We need the tray that carries the flight controller of a spray drone and closes the service opening beneath it. Positions are x, y from the hub's centre, nose toward -y.

The deck below is flat, with a 138 mm round opening. Four M3 posts stand under it, below clearance holes at (29, 70), (-70, 29), (-29, -70) and (70, -29); screws come from above. A foam gasket, 159.4 mm inside, surrounds the tray. Four M3 cover posts stand on it at 62 mm radius, at 45°, 135°, 225° and 315°, screwed from below. The controller (44 x 62 mm, long side along y) sits at the centre, the receiver (24 x 42 mm) at (48, 0). Leads pass at (-48, 14) through a grommet for a 25 mm hole in a 2 mm panel, flange 31 mm.

The controller's barometer must feel outside air, but not rain or rotor wash; the hub below is sheltered. People who lean on the cover press up to 50 N onto the tray through the cover's posts. We make 100 a year.

This is a flat plate with holes, so I rout it from 2.5 mm phenolic laminate. It doesn't corrode, insulates, and is stiff enough for 50 N, since the posts stand only 7 mm inside the opening's edge.

The disc is 159 mm across. That leaves 0.2 mm to the gasket all round and gives a 10.5 mm wide seat on the deck around the opening. The eight screw holes are 3.4 mm, for M3. Those of the deck screws come within about 2 mm of the rim, because their posts stand so far out.

The grommet's groove takes only 2 mm, so I spot-face the sheet from above around its 25 mm hole. The face is 33 mm wide and leaves room for the 31 mm flange.

For the barometer there is one 2 mm hole at (0, -55). It opens downward into the sheltered hub, inside the deck's opening and well clear of the controller. It must stay free of sealant.

The model, in build123d:

```python
"""Controller tray."""

import math
from build123d import *

CLEAR = {3: 3.4, 4: 4.5, 5: 5.5}  # clearance holes
SHEET = 2.5
COVER_POST_R = 62
TRAY_D = 159
BREATHER_D, BREATHER_AT = 2, (0, -55)  # the barometer's way to the outside air, through the tray into the sheltered hub
SIGNAL_EXIT = (-48, 14)
LEAD_GROMMET = (25, 19, 31)
GROMMET_PANEL = 2
GROMMET_ROOM = 2
BOARD_SCREWS = [(29, 70), (-70, 29), (-29, -70), (70, -29)]
UP = (Align.CENTER, Align.CENTER, Align.MIN)


def polar(r, angle, across=0.0):
    """A point r out along the angle, and so far to its left."""
    c, s = math.cos(math.radians(angle)), math.sin(math.radians(angle))
    return r * c - across * s, r * s + across * c


COVER_POSTS = [polar(COVER_POST_R, 45 + 90 * k) for k in range(4)]


def grommet_seat(size):
    """A grommet's hole, with a spot face that thins the sheet to its groove."""
    hole, _, flange = size
    with BuildPart() as seat:
        Cylinder(hole / 2, SHEET, align=UP)
        with Locations((0, 0, GROMMET_PANEL)):
            Cylinder((flange + GROMMET_ROOM) / 2, SHEET, align=UP)
    return seat.part


with BuildPart() as tray:
    with BuildSketch():
        Circle(TRAY_D / 2)
        with Locations(*BOARD_SCREWS, *COVER_POSTS):
            Circle(CLEAR[3] / 2, mode=Mode.SUBTRACT)
        with Locations(BREATHER_AT):
            Circle(BREATHER_D / 2, mode=Mode.SUBTRACT)
    extrude(amount=SHEET)
    with Locations(SIGNAL_EXIT):
        add(grommet_seat(LEAD_GROMMET), mode=Mode.SUBTRACT)

result = tray.part
```
